Please design the top of the welded stand under our robot. Measure from the robot's first axis, x to the rear.

The robot's four feet cover x −310 to −182 and 182 to 325, and y 182 to 305 on both sides. They must sit in one plane. Four M20 screws come down at (±240, ±238) and reach 31 mm into your part. Two 16 mm dowels at (295, ±250) reach 30 mm into it.

Below, a drum 720 mm across with a 12 mm wall is welded on, centred on the axis. Floor anchors stand at x −375 and 445, y ±460, and their nuts are tightened from straight above. The stand may cover 1.1 × 1.2 m.

The robot tilts the stand with up to 22 kN m and twists it with 11 kN m. It works indoors among weld spatter. We build 3,000 a year.

Flatness after welding decides the order of work. The blank is plasma cut from 40 mm S235, which welds well, and its edges are chamfered 1 mm. Only once the drum is on are four lands of 160 × 136 mm milled 2 mm deep, so weld distortion does not reach the feet. The holes follow in the same state.

The plate is 920 × 1,010 mm, with 200 mm cut off each corner. That opens the space above the anchors for a socket.

If one M20 took the whole tilt across the diagonal, it would pull 22 / 0.676 = 33 kN. The threads end 33 mm down in the remaining 38 mm, so all 31 mm of screw engage. Threads right through would leave the tap no room below: their edge is 338 + 10 = 348 mm from the axis, and so is the drum's inner wall. A drum slightly out of round would catch the tap. So only the 17.5 mm hole goes through, which leaves 1.3 mm to the wall, and a tap with a lead of two pitches, 5 mm, stops flush with the underside. The screws sit 338 mm from the axis, close to the drum's wall, which keeps the plate's bending short.

The dowels take the twist as a couple 500 mm apart, 22 kN each. On 16 × 30 mm of plate that is 46 MPa. Their holes are reamed.

CAD program (CadQuery, mm):

```python
"""Top plate."""

import cadquery as cq

PITCH = 2.5  # M20


def corners(w, h, u=0.0, v=0.0):
    return [(u + a * w / 2, v + b * h / 2) for a, b in ((-1, -1), (1, -1), (1, 1), (-1, 1))]


FOOT_AT = corners(500, 488, 4)
ANCHORS = corners(480, 476)
BASE_DOWELS = [(295, -250), (295, 250)]  # they take J1's torque into the riser

RISER_X = 35
RISER_L = 920
RISER_W = 1010
RISER_CORNER = 200
RISER_T = 40
RISER_CHAMFER = 1  # on both sides of the plates' cut edges
SKIM = 2  # the lands under the feet are milled this deep after welding
TAP_LEAD = 2 * PITCH  # the M20 tap stops flush with the underside, clear of the drum's wall; only its drilled hole goes through
TOP_HOLES = [(RISER_X, 0), (-395, -64), (-395, 64), *[(RISER_X + u, v) for u in (-60, 0, 60) for v in (-470, 470)]]

plate = (
    cq.Workplane("XY", origin=(RISER_X, 0, 0))
    .box(RISER_L, RISER_W, RISER_T, centered=(True, True, False))
    .edges("|Z").chamfer(RISER_CORNER)
    .edges("|Z").fillet(6)
    .faces("|Z").edges().chamfer(RISER_CHAMFER)
)

land_plane = cq.Workplane("XY", origin=(0, 0, RISER_T - SKIM))
top_lands = land_plane.pushPoints(FOOT_AT).rect(160, 136).extrude(SKIM).edges("|Z").fillet(10)

result = (
    plate.cut(top_lands)
    .copyWorkplane(land_plane)
    .pushPoints(ANCHORS).cboreHole(20 - PITCH, 20, RISER_T - SKIM - TAP_LEAD)
    .copyWorkplane(land_plane)
    .pushPoints(BASE_DOWELS).hole(16)
    .copyWorkplane(cq.Workplane("XY", origin=(0, 0, RISER_T)))
    .pushPoints(TOP_HOLES).hole(22)
)
```
